The head of a life-size greeting figure, glossy white, with a friendly, simple face and round ear domes. It doesn't move. We make 300 a year, and tooling has to pay back in 600.

Datum: the centre of the skull.
- Below, it stands on a neck tube: a 98 mm collar with its top 143 mm under the datum, and above that a spigot 91.8 mm across and 15 mm long. The spigot has three M3 screw holes, 8 mm above the collar's top, at 0, 110 and 250 degrees from the back.
- In front, a dark visor lies flush with the face, 188.8 mm wide, from 42.4 mm above the datum to 60.4 mm below. Sealant fills the seam all round it, which seen from the front is 0.6 mm wide at the visor's back edge and opens to between 1.4 and 2.3 mm at the skin. Visor and the mask behind it are 4.5 mm thick together.
- The mask's tub, 158 x 62 mm, centred 2 mm below the datum, reaches back into the head. The mask's four M3 screws stand square to the face, on lines that meet it 90.5 mm to each side and 10 mm above the datum, and 45 mm to each side and 47 mm below.
- A microphone holder with a 10 mm shank sits at the mouth, 92 mm below the datum.

Keep within 115 mm above the datum and 300 mm over the ears. Rain may hit it. A push of 40 N on the face is the most it sees, because more would tip the figure.

A closed, hollow, rounded form at this volume suits rotational moulding: the mould is cheap and the wall comes out in one piece. PA6 with a 4 mm wall is stiff enough to paint glossy.

The skull is an egg, 228 mm wide, rising 111 mm and falling 135 mm from the datum. Ear domes bring the width to 284 mm and run into their rings with a 22 mm fillet, since powder fills soft corners evenly.

The face has a recess 4.5 mm deep for mask and visor. Its side wall opens outward, so it leaves the mould. Inside it a 162 x 66 mm opening is routed; the land left round it takes four M3 inserts for the mask.

The neck is trimmed 143 mm below the datum and bored to 92 mm, because a moulded inner face is too uneven for a bonded fit. Three countersunk screws at 0, 110 and 250 degrees back up the bond. Their uneven spacing lets the head go on only facing forward.

The model, in build123d:

```python
"""Head shell."""

import math
from build123d import *

WALL = 4
NECK_Z = 1240
TRIM_STOCK = 8
NECK_R = 49
NECK_BORE = 92
NECK_LAP = 15
NECK_COLLAR = 3
NECK_SCREW_Z = 8
NECK_TURNS = (0, 110, 250)
HEAD_Z, HEAD_R, CROWN, CHIN, NECK_FILLET = 1386, 114, 111, 135, 8
EAR_RING, EAR_DOME, EAR_BLEND = (84, 66, 30), (88, 48, 54), 22  # centre along x, radius, height along x; and the fillet between them
VISOR_T = 2
VISOR_CORNER = 17
VISOR_TOP, VISOR_SIDE, VISOR_BOTTOM = (92, 40, 43), (95, 0), (88, -54, -61)  # corner x and z, and z in the middle
MASK_DEEP = 4.5
MASK_WALL = 1.8
MASK_ROOM = 2.4
MASK_SCREWS = [(side * x, z) for side in (-1, 1) for x, z in ((90.5, 10), (45, -47))]
WELL_W, WELL_H, WELL_Z, WELL_R = 154, 58, -2, 11
MOUTH_TURN = 43
MOUTH_HOLE = 10
INSERT_HOLE = {3: 4, 4: 5}
CLEAR = {3: 3.4, 4: 4.5, 5: 5.5, 6: 6.6}
SINK_D = 6.72
ON_FLOOR = (Align.CENTER, Align.CENTER, Align.MIN)
SIDES = (1, -1)  # the robot's left, then its right


def facing(point, way):
    """A plane at a point that faces that way, with its x level."""
    return Plane(point, x_dir=Vector(0, 0, 1).cross(way), z_dir=way)


def on_face(x, z, depth=0):
    """The plane that touches the front of the skull there, in the head; or of a skull that much smaller."""
    radius, high = HEAD_R - depth, (CROWN if z > 0 else CHIN) - depth
    y = -radius * math.sqrt(1 - (x / radius) ** 2 - (z / high) ** 2)
    return facing((x, y, z), Vector(x / radius ** 2, y / radius ** 2, z / high ** 2).normalized())


def round_neck(z):
    """The screws' places round the neck at that height, from the back."""
    ways = [Vector(math.sin(math.radians(turn)), math.cos(math.radians(turn))) for turn in NECK_TURNS]
    return [facing(way * NECK_R + Vector(0, 0, z), way) for way in ways]


HEAD_RIM = NECK_Z + NECK_COLLAR - HEAD_Z  # where the head ends, in the head
HEAD_SCREWS = round_neck(HEAD_RIM + NECK_SCREW_Z)
MASK_SEATS = [on_face(*spot).offset(-MASK_DEEP) for spot in MASK_SCREWS]
MOUTH = on_face(0, -CHIN * math.sin(math.radians(MOUTH_TURN)))


def egg_section(radius, above, below, depth):
    """Half the section of an egg about y, that far under its skin."""
    points = []
    for k in range(-10, 11):
        c, s, high = math.cos(k * math.pi / 20), math.sin(k * math.pi / 20), above if k > 0 else below
        points.append(Vector(radius * c, high * s) - Vector(c / radius, s / high).normalized() * depth)
    with BuildSketch() as section:
        with BuildLine():
            add(Edge.make_spline(points, [Vector(points[1].X, 0), Vector(-points[-2].X, 0)], parameters=list(range(len(points))), scale=False))
            Line(points[-1], points[0])
        make_face()
    return section.sketch


def egg(radius, above, below, depth=0):
    with BuildPart() as part:
        with BuildSketch(Plane.YZ):
            add(egg_section(radius, above, below, depth))
        revolve(axis=Axis.Z)
    return part.part


def skull(depth):
    return egg(HEAD_R, CROWN, CHIN, depth)


def ear(depth):
    """Ring and dome about z, run together."""
    with BuildPart() as part:
        with BuildSketch(Plane.YZ) as section:
            for centre, radius, high in (EAR_RING, EAR_DOME):
                with Locations((0, centre)):
                    add(egg_section(radius, high, EAR_RING[2], depth))
            fillet(section.vertices().sort_by(Axis.X)[-1], EAR_BLEND + depth)
        revolve(axis=Axis.Z)
    return part.part


def face_recess(depth):
    """The seat of mask and visor, grown by that depth. Its wall runs from the middle of the skull past the visor's inner edge."""
    rim = [on_face(*tuple(edge @ (k / 8))[:2], VISOR_T).origin for edge in visor_outline().wire().order_edges() for k in range(8)]
    rays = [p + (after - before).cross(p).normalized() * depth for before, p, after in zip(rim[-1:] + rim, rim, rim[1:] + rim)]
    with BuildPart() as recess:
        for y in (HEAD_R / 4, HEAD_R + WALL):
            with BuildSketch(Plane.XZ.offset(y)):
                with BuildLine():
                    Spline(*((ray.X * y / -ray.Y, ray.Z * y / -ray.Y) for ray in rays), periodic=True)
                make_face()
        loft()
        add(skull(MASK_DEEP + depth), mode=Mode.SUBTRACT)
        if depth:
            fillet(recess.faces().filter_by(GeomType.REVOLUTION).edges(), depth)
    return recess.part


def head_skin(depth=0):
    """Skull, neck, ears and the face's recess as a solid, that far under the skin; the neck runs on past its trim line."""
    with BuildPart() as head:
        add(skull(depth))
        with Locations((0, 0, HEAD_RIM - TRIM_STOCK + depth)):
            Cylinder(NECK_R - depth, 60, rotation=(0, 0, 90), align=ON_FLOOR)
        fillet(head.edges().filter_by(lambda e: e.is_closed).sort_by(Axis.Z)[1], NECK_FILLET + depth)
        with Locations(*(Plane((0, 0, 0), x_dir=(0, 0, -side), z_dir=(side, 0, 0)) for side in SIDES)):
            add(ear(depth))
        add(face_recess(depth), mode=Mode.SUBTRACT)
    return head.part


def visor_outline(inward=0):
    (top_x, top_z, crest), (side_x, side_z), (low_x, low_z, dip) = VISOR_TOP, VISOR_SIDE, VISOR_BOTTOM
    top, side, low = (top_x - inward, top_z - inward), (side_x - inward, side_z), (low_x - inward, low_z + inward)
    other = lambda point: (-point[0], point[1])
    with BuildSketch() as outline:
        with BuildLine():
            ThreePointArc(top, (0, crest - inward), other(top))
            ThreePointArc(other(top), other(side), other(low))
            ThreePointArc(other(low), (0, dip + inward), low)
            ThreePointArc(low, side, top)
        make_face()
        fillet(outline.vertices(), VISOR_CORNER - inward)
    return outline.sketch


def face_opening():
    """Passes the mask's well and the fillet at its root, and leaves a land all round it."""
    with BuildSketch() as outline:
        with Locations((0, WELL_Z)):
            RectangleRounded(WELL_W + 2 * (MASK_WALL + MASK_ROOM), WELL_H + 2 * (MASK_WALL + MASK_ROOM), WELL_R + MASK_WALL + MASK_ROOM)
    return outline.sketch


with BuildPart() as head:
    add(head_skin())
    add(head_skin(WALL), mode=Mode.SUBTRACT)
    split(bisect_by=Plane.XY.offset(HEAD_RIM))
    with Locations((0, 0, HEAD_RIM)):
        Cylinder(NECK_BORE / 2, NECK_LAP + 1, align=ON_FLOOR, mode=Mode.SUBTRACT)
    with Locations(*HEAD_SCREWS):
        CounterSinkHole(CLEAR[3] / 2, SINK_D / 2, 2 * WALL, 90)
    with BuildSketch(Plane.XZ):
        add(face_opening())
    extrude(amount=2 * HEAD_R, mode=Mode.SUBTRACT)
    with Locations(*MASK_SEATS):
        Cylinder(INSERT_HOLE[3] / 2, 3 * WALL, mode=Mode.SUBTRACT)
    with Locations(MOUTH):
        Cylinder(MOUTH_HOLE / 2, 4 * WALL, mode=Mode.SUBTRACT)

result = head.part
```
